A vertical lifting spindle hangs from the top of a machine's column. Design the housing that carries it there. Heights count from the underside of the column's 12 mm thick steel cap, on the spindle's axis.

- The cap has a notch 41 mm wide, round at the axis and open to the front, and an M6 thread 28 mm to each side of the axis.
- The spindle's journal is 15 mm. It runs in a flanged plastic bush, 17 mm outside and 12 mm long over its 1 mm flange, pressed in from below.
- A thrust bearing 15 × 28 × 9 mm carries the spindle; its lower face lies at 18 mm.
- The spindle's thread starts 1.3 mm below the datum. A handwheel turns on the bearing: beyond a radius of 23 mm, stay below 30 mm, screw heads included.

Load: 1,000 N downward, turned by hand. Dry hall. 200 a year.

Bush and thrust bearing must share one axis, so the housing is turned from 6061 bar with both seats cut in one chucking.

A 40.5 mm spigot fills the cap's notch with 0.5 mm of play. Above it a flange, 70 mm across and 10 mm thick, rests on the cap and carries the load: 1,000 N over π × 40.5 × 10 mm is 0.8 MPa in shear. The two 6.6 mm screw holes have play as well, so the housing can settle on the spindle before it is tightened.

The 17 mm bore takes the bush. The bearing sits 4 mm deep in a 28.3 mm recess and stands 5 mm proud, which keeps the handwheel off the flange. M6 heads end at 28 mm, under the 30 mm limit.

The model, in build123d:

```python
"""Spindle housing."""

from build123d import *

FRONT = (0, 0, 1)
UP = (0, 1, 0)
RIGHT = (1, 0, 0)


def grid(xs, ys):
    return [(x, y) for x in xs for y in ys]


CLEARANCE = {3: 3.4, 4: 4.5, 5: 5.5, 6: 6.6, 8: 9, 12: 13.5}
JOURNAL = 15
COLUMN_TOP = 345
STEEL_T = 12
CAP_NOTCH = 41
CAP_SCREW_U = 28
THRUST_SEAT = COLUMN_TOP + 18
CUT = Mode.SUBTRACT
LOW = (Align.CENTER, Align.CENTER, Align.MIN)


def facing(spot, way=FRONT, x=None):
    """The plane at spot whose z looks along way."""
    return Plane(spot, x_dir=x or (UP if abs(way[0]) > 0.99 else Vector(RIGHT) - Vector(way) * way[0]), z_dir=way)


def on(spots, z):
    return [(x, y, z) for x, y in spots]


def boss(d, length, spots, way=FRONT, mode=Mode.ADD):
    """Cylinders that rise from the spots along way."""
    with Locations(*[facing(s, way) for s in spots]):
        Cylinder(d / 2, length, align=LOW, mode=mode)


def drill(d, depth, spots, way=FRONT):
    """Holes into the face that looks along way."""
    boss(d, depth, spots, tuple(-Vector(way)), CUT)


def turned(*corners, mode=Mode.ADD):
    """A body of revolution about z through corners (diameter, z), or (diameter, z, chamfer)."""
    points, outline = [Vector(c[0] / 2, c[1]) for c in corners], []
    for k, (corner, p) in enumerate(zip(corners, points)):
        outline += [p + (points[(k + s) % len(points)] - p).normalized() * corner[2] for s in (-1, 1)] if len(corner) > 2 else [p]
    with BuildSketch(Plane.XZ) as section:
        with BuildLine():
            Polyline(*outline, close=True)
        make_face()
    revolve(section.sketch, Axis.Z, mode=mode)


seat, top = THRUST_SEAT - COLUMN_TOP, STEEL_T + 10
with BuildPart() as housing:
    turned((JOURNAL + 2, 0, 0.5), (CAP_NOTCH - 0.5, 0, 1), (CAP_NOTCH - 0.5, STEEL_T), (70, STEEL_T, 0.5), (70, top, 1), (28.3, top, 0.5), (28.3, seat), (JOURNAL + 2, seat))
    drill(CLEARANCE[6], top - STEEL_T, on(grid((-CAP_SCREW_U, CAP_SCREW_U), [0]), top))

result = housing.part
```
